Before pumping, the user of a bottle jack runs this part up by hand until it meets the vehicle. It then carries the load, up to 21.4 kN, perhaps 2 mm off centre. 50,000 a year.

It works in a hollow ram; depths are from the ram's top, which is flat over 20 mm:

- 15 mm bore to 5 mm, then a Tr14x2 nut thread with a 12 mm bore to 26 mm, then a 118° cone that widens to a 15 mm bore, which runs down to 138 mm

Requirements:

- 51 mm of travel, turned without load; it must not creep down under load.
- Fully down, it rests on the ram's top and adds no more than 8 mm.
- It must not come out at the top. A round-wire snap ring, DIN 7993 A12, is fitted from below after the part has passed through the nut.
- A guide with a 21.5 mm bore has to slip over it.
- The top must grip a steel jacking point, in rain and dirt.

Load and shape suit a bolt maker's route: bolt steel 23MnB4, headed, grooved, threaded, tempered to 35 HRC and blackened.

The thread's root is 11.5 mm, or 104 mm². A centred load gives 206 MPa. At 2 mm off centre, bending adds 42.8 N m / 149 mm³ = 287 MPa. The sum of 493 MPa is about half of yield; tilt in the thread's play adds some more. The lead angle is only 2.8°, so the thread locks itself.

The saddle is 20 mm across and 7 mm high, which passes the guide. Three grooves across its top, 2.5 mm wide and 1 mm deep, give it grip. Its first 4 mm of neck are unthreaded and sink into the ram's wide mouth, so the saddle seats flat.

Below the saddle the screw is 80 mm long. The tail is 11.9 mm, to pass the 12 mm nut. The snap ring's groove lies 77.6 mm down, which brings the ring against the nut's underside after 51 mm. About 18 mm of thread then still bears.

CAD program (CadQuery, mm):

```python
"""Extension screw."""

import math
import cadquery as cq

SCREW_TRAVEL = 51
DRILL_POINT = 118
BREAK = 0.5
LEAD_IN = 1.2
LEAD_IN_ANGLE = 30
SADDLE_D = 20
SADDLE_T = 7
SADDLE_R = 1.5
NOTCHES = 6
NOTCH_W = 2.5
NOTCH_DEPTH = 1
SCREW_D, LEAD, SCREW_ROOT, FLANK, SHANK_L = 14, 2, 11.5, 15, 4  # Tr14x2
NUT_END = 26
SCREW_TIP = 0.7
TAIL_D, TAIL_L, TAIL_END, TAIL_CENTRE = 11.9, 4, 2.5, 4  # the tail passes the nut and then takes the stop ring
SNAP_D = 12
SNAP_WIRE = 1
SNAP_GROOVE_R = 0.6
SNAP_AT = SCREW_TRAVEL + NUT_END + SNAP_WIRE / 2 / math.sin(math.radians(DRILL_POINT / 2))  # the cone under the nut hoops the ring
SCREW_L = SNAP_AT + TAIL_END
THREAD_TURNS = math.ceil((SCREW_L - SHANK_L) / LEAD)


def tan(degrees):
    return math.tan(math.radians(degrees))


def turned(*outline):
    """A solid of revolution about z from (diameter, z) corners."""
    return (
        cq.Workplane("XZ")
        .polyline([(d / 2, z) for d, z in outline])
        .close()
        .revolve(360, (0, 0, 0), (0, 1, 0))
    )


def thread_groove(root, mouth, tip):
    """One right-hand turn of a trapezoidal groove, from its root diameter to its mouth."""
    wide = tip + abs(mouth - root) * tan(FLANK)
    path = cq.Wire.makeHelix(LEAD, LEAD, root / 2)
    return (
        cq.Workplane("XZ")
        .polyline([(root / 2, -tip / 2), (mouth / 2, -wide / 2), (mouth / 2, wide / 2), (root / 2, tip / 2)])
        .close()
        .sweep(path, isFrenet=True)
    )


def screw_outline():
    tail, centre = TAIL_L - SCREW_L, TAIL_CENTRE / 2 / tan(LEAD_IN_ANGLE)
    return [(0, SADDLE_T), (SADDLE_D, SADDLE_T), (SADDLE_D, BREAK), (SADDLE_D - 2 * BREAK, 0), (SCREW_D, 0), (SCREW_D, tail + LEAD), (TAIL_D, tail),
            (TAIL_D, LEAD_IN - SCREW_L), (TAIL_D - 2 * LEAD_IN * tan(LEAD_IN_ANGLE), -SCREW_L), (TAIL_CENTRE, -SCREW_L), (0, centre - SCREW_L)]


notches = (
    cq.Workplane("XY", origin=(0, 0, SADDLE_T))
    .polarArray(0, 0, 360 / NOTCHES, NOTCHES // 2, fill=False)
    .box(SADDLE_D + 2, NOTCH_W, 2 * NOTCH_DEPTH, combine=False)
)
snap_groove = cq.Solid.makeTorus(
    (SNAP_D - SNAP_WIRE) / 2 + SNAP_GROOVE_R, SNAP_GROOVE_R, cq.Vector(0, 0, -SNAP_AT)
)
groove = thread_groove(SCREW_ROOT, SCREW_D + 0.4, SCREW_TIP).val()
thread = cq.Workplane("XY").newObject(
    [groove.moved(cq.Location((0, 0, -SHANK_L - k * LEAD))) for k in range(1, THREAD_TURNS + 1)]
)

screw = (
    turned(*screw_outline())
    .faces(">Z").edges().fillet(SADDLE_R)
    .cut(notches)
    .cut(snap_groove)
    .cut(thread)
)

result = screw
```
